Water at up to 15 MPa passes from a fixed brass swivel body into a turning hose reel through this piece, which turns by hand with the reel. From the body's open end, its bore is 14 mm for 10.2 mm, then 10 mm to a depth of 22 mm, then a 6 mm waterway; two 3 mm pins cross it 5 mm inside the end, their axes 6 mm to each side of the centre, and must hold the piece in. Outside the body, the reel's hub drives it by a 20 mm hexagon over the first 9 mm, and the hose's M10 x 1 elbow, with 10 mm of thread and sealant on it, enters from the side 18 mm from the body's end; 60,000 are needed a year.

The pressure acts on the 10 mm bore and pushes the piece out with 78.5 mm² x 15 MPa = 1.18 kN, while it still has to turn by hand.

I turn it from 20 mm hexagon bar in brass C360, which doesn't rust and cuts cleanly. The bar's own flats are the drive for the reel. The nose is 9.95 mm across and has two grooves, 7.6 mm in diameter, for 7.5 x 1.5 O-rings, squeezed by about a fifth.

Behind the nose come two 13.95 mm collars with an 8.8 mm groove between them. The pins lie in that groove, which is 3.15 mm wide, so they have 0.15 mm of end play. The inner collar is 3.2 mm thick and leads the thrust to the pins.

A 5 mm bore runs from the nose to the side port. The port is drilled and tapped M10 x 1 in one flat, 11.5 mm deep, so the elbow seats before its thread runs out.

CAD program (CadQuery, mm):

```python
"""Swivel spindle.

z = 0 is the tip of the nose, and z runs toward the reel; the body's open end lies at z = 21.
SPINDLE_X and SPINDLE_PORT_X place the tip and the side port from the reel's middle.
"""

from math import sqrt
import cadquery as cq

SPINDLE_PORT_X = -40
# (diameter, length), with the end diameter added where the step tapers
SWIVEL_SPINDLE = [(9.95, 2), (7.6, 2), (9.95, 2), (7.6, 2), (9.95, 3.2), (13.95, 3.2), (8.8, 3.15), (13.95, 3.55),
                  (24, 25.5), (24, 2.5, 19)]
SPINDLE_X = -79
FERRULE = 10


def turned(points, plane="XZ", origin=(0, 0, 0)):
    """A closed outline of (diameter, z), revolved."""
    return (
        cq.Workplane(plane, origin=origin)
        .polyline([(d / 2, z) for d, z in points])
        .close()
        .revolve(360, (0, 0), (0, 1))
    )


def outline(steps, chamfer=0.3):
    """The (diameter, z) profile of turned steps, its lower end chamfered."""
    d = steps[0][0]
    points, z = [(0, 0), (d - 2 * chamfer, 0), (d, chamfer)], 0
    for d, length, *to in steps:
        if z and points[-1] != (d, z):
            points.append((d, z))
        z += length
        points.append((to[0] if to else d, z))
    return points + [(0, z)]


steps = SWIVEL_SPINDLE
flats = 20
reach = sum(step[1] for step in steps)

hexagon = cq.Workplane("XY").polygon(6, 2 * flats / sqrt(3)).extrude(reach)

# Axial drilling with its conical tip
bore_d, bore_depth = 5, 38
bore = turned([(0, 0), (bore_d, 0), (bore_d, bore_depth), (0, bore_depth + 0.3 * bore_d)])

# Tapped cross port, entering from the -Y flat
port_d, port_depth, pitch, drilled = 10, FERRULE + 1.5, 1, 14
drill_d = port_d - pitch
port = turned(
    [(0, 0), (port_d, 0), (port_d, port_depth), (drill_d, port_depth), (drill_d, drilled), (0, drilled + 0.3 * drill_d)],
    "XY",
    (0, -10, SPINDLE_PORT_X - SPINDLE_X),
)

result = turned(outline(steps)).intersect(hexagon).cut(bore).cut(port)
```
